- What it does: covers the deck beside the housing at an underwater robot's starboard bow, and holds foam. Turned half round, the same piece serves the port quarter.
- Measure outboard from the centre line, ahead from the robot's middle, and up from the deck.
- Deck: 4 mm holes at 122 out / 53 ahead, 121 / 150 and 165 / 163, reached from below.
- Inboard neighbour: an upright wall at 92 out.
- Outboard neighbour: a thruster bracket's foot, from 183 out, between 159 and 195 ahead.
- Neighbour at the bow: the foredeck, from 186.5 ahead. It is cut to follow this cover's outline, 0.5 mm off.
- Motor lead: 6 mm thick, crosses at 177 ahead with its middle 12 up. It is laid before the cover goes on.
- Foam: at least 300 cm³, which lifts about 2.5 N under water.
- It floods and must keep no air. Salt water, knocks and handling.
- Quantity: 120 a year.

With 120 a year and a rounded shape, this is a printed PA12 shell, painted, with 3 mm walls.

It is 38 mm high. The sides lean in by 9° and the top edge is rounded to 8 mm, so lines and nets slide off. The plan runs from 92.6 to 179 mm out, clear of the wall and the bracket.

Three 9 mm posts stand over the deck's holes and reach up into the roof. Tapping screws from below enter 2.7 mm holes 13 deep, and the top stays smooth. Foam is bonded under the roof between the posts, with a groove 10 mm wide, up to 16 mm above the deck, for the lead.

A notch 9 mm wide and 16.5 high goes through both long walls, so the cover drops over the lead without unplugging it. A 4 mm hole through the inboard wall, 33.5 mm up, lets out the air beside the foam. The roof's underside is 35 mm up, and a hole at 30 mm would leave up to 3 mm of air under it. This one cuts 0.5 mm into the roof, which keeps 2.5 mm there, and runs in to 106 mm out, past the round of the inner corner. The foam encloses the post at 121 / 150 and would keep air all round it. So the foam's designer is asked for a groove 4 mm wide and 4 deep across the foam's top, from that post to the foam's inboard edge, kept free of glue. The model below shows neither the foam nor this groove.

The model, in FreeCAD:

```python
"""Shoulder starboard. x to port, y aft, z up; the deck is at z = 120. Drawn to port, then mirrored."""

import math
import FreeCAD as App
import Part
from FreeCAD import Vector

PILOT = {2.2: 1.7, 2.9: 2.3, 3.5: 2.7, 4.2: 3.2}  # for tapping screws
WALL = 3
LIFT_Y = 177
LIFT_Z = 102
LEAD_Z = 30
DECK_Z = 120
SHOULDER = [(92.6, -36, 14), (92.6, -190, 60), (106, -266, 16), (177, -268, 16), (179, -130, 200), (168, -42, 40)]  # x, y, corner radius
SHOULDER_H, SHOULDER_LEAN, SHOULDER_EDGE = 38, 9, 8
SHOULDER_SCREWS = [(122, -53), (121, -150), (165, -163)]

UP = Vector(0, 0, 1)


def lead_notch(y):
    """Drops over a lift thruster's lead."""
    top = LIFT_Z + LEAD_Z + 4.5
    notch = Part.makeBox(200, 9, top - (DECK_Z - 1), Vector(0, y - 4.5, DECK_Z - 1))
    corners = [e for e in notch.Edges if abs(e.Length - 200) < 1e-3 and abs(e.CenterOfMass.z - top) < 1e-3]
    return notch.makeFillet(4, corners)


def shoulder_plan(inset, z):
    """The outline at height z, moved in by inset; the corner arcs keep their centres."""
    arcs = []
    for i, (x, y, r) in enumerate(SHOULDER):
        x0, y0, _ = SHOULDER[i - 1]
        x1, y1, _ = SHOULDER[(i + 1) % len(SHOULDER)]
        start = math.atan2(y - y0, x - x0) - math.pi / 2
        turn = (math.atan2(y1 - y, x1 - x) - math.pi / 2 - start) % (2 * math.pi)
        middle = start + turn / 2
        reach = r / math.cos(turn / 2)
        centre = Vector(x - reach * math.cos(middle), y - reach * math.sin(middle), z)
        arcs.append(Part.Arc(Part.Circle(centre, UP, r - inset), start, start + turn))
    edges = []
    for arc, following in zip(arcs, arcs[1:] + arcs[:1]):
        edges.append(arc.toShape())
        edges.append(Part.LineSegment(arc.EndPoint, following.StartPoint).toShape())
    return Part.Wire(edges)


def shoulder_body(inset):
    height = SHOULDER_H - inset
    lean = height * math.tan(math.radians(SHOULDER_LEAN))
    body = Part.makeLoft([shoulder_plan(inset, DECK_Z), shoulder_plan(inset + lean, DECK_Z + height)], True, True)
    top_edges = [e for e in body.Edges if abs(e.CenterOfMass.z - (DECK_Z + height)) < 1e-3]
    return body.makeFillet(SHOULDER_EDGE - inset, top_edges)


def make_shoulder_port():
    """At the port bow and, turned round, the starboard quarter."""
    shoulder = shoulder_body(0).cut(shoulder_body(WALL))
    for x, y in SHOULDER_SCREWS:
        shoulder = shoulder.fuse(Part.makeCylinder(9 / 2, SHOULDER_H - 2.5, Vector(x, y, DECK_Z), UP))
    shoulder = shoulder.removeSplitter()
    for x, y in SHOULDER_SCREWS:
        shoulder = shoulder.cut(Part.makeCylinder(PILOT[3.5] / 2, 13, Vector(x, y, DECK_Z), UP))
    shoulder = shoulder.cut(lead_notch(-LIFT_Y))
    vent = Part.makeCylinder(4 / 2, 14.4, Vector(SHOULDER[0][0] - 1, -80, DECK_Z + SHOULDER_H - WALL - 1.5), Vector(1, 0, 0))
    return shoulder.cut(vent)  # air vent, 0.5 into the roof so that no air stays under it


result = make_shoulder_port().mirror(Vector(0, 0, 0), Vector(1, 0, 0))
Part.show(result)
```
